The belly cover of our survey drone is a loose 1 mm ASA sheet about 275 mm wide and 420 mm long. It comes off for every camera change and mustn't flap or lose its curve at 35 m/s. Please design the stiffener that goes across it, 42 mm behind its front edge. A second one goes across it 358 mm behind that edge.

From the hull's datum line, the cover's inner face at the front stiffener is 141 mm down in the middle, 138 mm down at 58 mm out, 127 at 97 mm and 107 at 125 mm. The opening that the cover closes is 130 mm wide to each side. Longerons beside it come down to about 92 mm below the datum. The cover gets as hot as 65 °C in the sun. We build 60 a year.

A thin sheet keeps its curve if a deep, narrow rib stands on it. This one is routed from 3 mm ASA, the cover's own material, so both grow alike in the sun and the bond isn't sheared.

The lower edge follows the cover's inner face, less a thin bond line. The rib is 18 mm deep in the middle, against 1 mm for the sheet, and the same curve shifted upward forms its top edge. Standing on edge, it stiffens the cover across its width.

It reaches about 125 mm to each side, which leaves some 5 mm to the edge of the opening when the cover is swung in. Its ends are cut level at 99 mm below the datum, so they pass under the longerons.

The part in build123d (millimetres):

```python
"""Front cover bow."""

import math
from bisect import bisect
from collections import namedtuple
from itertools import accumulate
from build123d import *

HULL_WALL = 1.0
THICK = 3.0
BOND = 0.06  # bond line on a face
DRAFT = 1.5
HULL_ROWS = [
    (0, 42, -42, 42, 2, 2, 0),
    (25, 65, -60, 55, 2.3, 2.2, 0),
    (70, 91, -80, 69, 2.6, 2.5, 0),
    (150, 115, -101, 92, 2.9, 2.7, 0),
    (245, 133, -116, 123, 3.1, 2.9, 0),
    (395, 148, -131, 162, 3.1, 3, 0),
    (550, 154, -137, 187, 3.1, 3, 0),
    (700, 154, -140, 196, 2.9, 3, 0),
    (850, 152, -143, 190, 2.8, 3, 0),
    (1100, 143, -144, 168, 2.8, 3, 0),
    (1400, 124, -138, 140, 3, 3, 0),
    (1645, 104, -124, 115, 3.2, 3, 0),
    (1945, 77, -101, 80, 3.2, 3, -6),
    (2195, 50, -80, 37, 2.8, 2.8, -22),
    (2390, 33, -76, -13, 2.5, 3.2, -43),
    (2445, 27, -77, -26, 2.6, 3.4, -48),
    (2482, 20, -73, -37, 2.6, 3.4, -51),
]
Sill = namedtuple("Sill", "s0 h0 s1 h1 lean w")
BELLY_SILL = Sill(466, -86, 1177, -91, -32, 24)
Cover = namedtuple("Cover", "up corners notch gap")
BELLY_COVER = Cover(-1, ((138, 682, 40), (128, 1096, 40), (27, 1100, 4)), 1070, 0.15)
COVER_LAP = 7
BOWS_S, BOW_DEPTH = (724, 1040), 18  # two bows keep the belly cover in shape


def sin(degrees):
    return math.sin(math.radians(degrees))


def cos(degrees):
    return math.cos(math.radians(degrees))


def rounded(corners, inset=0):
    """A face through corners (x, y, radius), listed anticlockwise, with its outline moved in by `inset`."""
    spots, arcs = [Vector(x, y) for x, y, _ in corners], []
    for k, (_, _, r) in enumerate(corners):
        into, out = (spots[k] - spots[k - 1]).normalized(), (spots[(k + 1) % len(spots)] - spots[k]).normalized()
        turn = math.atan2(into.cross(out).Z, into.dot(out))
        inward = (Vector(-into.Y, into.X) + Vector(-out.Y, out.X)).normalized()
        corner, r = spots[k] + inward * inset / math.cos(turn / 2), max(r - math.copysign(inset, turn), min(r, 3.5))
        reach, bulge = r * math.tan(abs(turn) / 2), math.copysign(r / math.cos(turn / 2) - r, turn)
        arcs.append((corner - into * reach, corner + inward * bulge, corner + out * reach))
    edges = []
    for before, (start, middle, end) in zip(arcs[-1:] + arcs, arcs):
        edges.append(Edge.make_line(before[2], start))
        if (end - start).length > 1e-6:
            edges.append(Edge.make_three_point_arc(start, middle, end))
    return Face(Wire(edges))


def window(x0, x1, y0, y1, r):
    return rounded([(x, y, r) for x, y in ((min(x0, x1), y0), (max(x0, x1), y0), (max(x0, x1), y1), (min(x0, x1), y1))])


def blend(rows, at):
    """The row at that station, on curves that pass through the given rows and never overshoot them."""
    k = min(max(bisect([row[0] for row in rows], at) - 1, 0), len(rows) - 2)
    steps = [b[0] - a[0] for a, b in zip(rows, rows[1:])]
    t, out = (at - rows[k][0]) / steps[k], [at]
    for i in range(1, len(rows[0])):
        rates = [(b[i] - a[i]) / h for a, b, h in zip(rows, rows[1:], steps)]
        slopes = [rates[0], *(2 * p * q / (p + q) if p * q > 0 else 0 for p, q in zip(rates, rates[1:])), rates[-1]]
        out.append((1 - t) ** 2 * ((1 + 2 * t) * rows[k][i] + t * steps[k] * slopes[k])
                   + t * t * ((3 - 2 * t) * rows[k + 1][i] + (t - 1) * steps[k] * slopes[k + 1]))
    return out


def row_at(rows, at, inset=0):
    """The row at that station of a body that lies `inset` inside the one that the rows describe."""
    row, ahead, behind = (blend(rows, at + step) for step in (0, -0.5, 0.5))
    for i, inward in ((1, -1), (2, 1), (3, -1)):
        row[i] += inward * inset * math.hypot(1, behind[i] - ahead[i])
    return row


def quarter(row, up, side, lift=0):
    """Points at even steps along a quarter of a section, from its widest line to its crown or keel."""
    y, half, bottom, top, above, below, mid = row
    rise, power = (top - mid, above) if up > 0 else (mid - bottom, below)
    lean = min(math.tan(math.radians(DRAFT)) * rise, 0.3 * half)
    turns = [(sin(k * 0.45) ** (2 / power), cos(k * 0.45) ** (2 / power) if k < 200 else 0) for k in range(201)]
    fine = [((half - lean * r) * c, lift + (rise - lift) * r) for r, c in turns]
    run = [0, *accumulate(math.dist(a, b) for a, b in zip(fine, fine[1:]))]
    spots = [fine[0]]
    for k in range(1, 8):
        i = bisect(run, run[-1] * k / 8) - 1
        t = (run[-1] * k / 8 - run[i]) / (run[i + 1] - run[i])
        spots.append([a + (b - a) * t for a, b in zip(fine[i], fine[i + 1])])
    return [Vector(side * x, y, mid + up * z) for x, z in (*spots, fine[-1])]


def curve(points, start, end):
    step = (points[1] - points[0]).length
    return Edge.make_spline(points, [Vector(start).normalized() * step, Vector(end).normalized() * step],
                            parameters=list(range(len(points))), scale=False)


def arch(row, up, lift=0):
    """The upper or lower half of a section's outline, from left to right."""
    lean = math.tan(math.radians(DRAFT))
    return curve(quarter(row, up, 1, lift) + quarter(row, up, -1, lift)[-2::-1], (-lean, 0, up), (-lean, 0, -up))


def cover_corners(cover):
    notch_x = cover.corners[-1][0]
    half = [*cover.corners, (notch_x, cover.notch, 5)]
    return half + [(-x, s, r) for x, s, r in half[::-1]]


def frame_face(station, thickness, inset=HULL_WALL + BOND):
    """The hull's inside at a frame, drawn flat."""
    a, b = (row_at(HULL_ROWS, station + end * thickness / 2, inset) for end in (-1, 1))
    row = (0, min(a[1], b[1]), max(a[2], b[2]), min(a[3], b[3]), *row_at(HULL_ROWS, station)[4:])
    return Plane.XZ.to_local_coords(Face(Wire([arch(row, 1), arch(row, -1)])))


station = BOWS_S[0]

face, half = frame_face(station, THICK, BOND - BELLY_COVER.gap), rounded(cover_corners(BELLY_COVER), COVER_LAP + 5) & window(0, 200, station - 1, station + 1, 0)
with BuildPart() as bow:
    with BuildSketch():
        add(face)
        add(Pos(0, BOW_DEPTH) * face, mode=Mode.SUBTRACT)
        add(window(-half.bounding_box().max.X, half.bounding_box().max.X, -200, BELLY_SILL.h1 - 8, 0), mode=Mode.INTERSECT)
    extrude(amount=THICK / 2, both=True)

result = bow.part
```
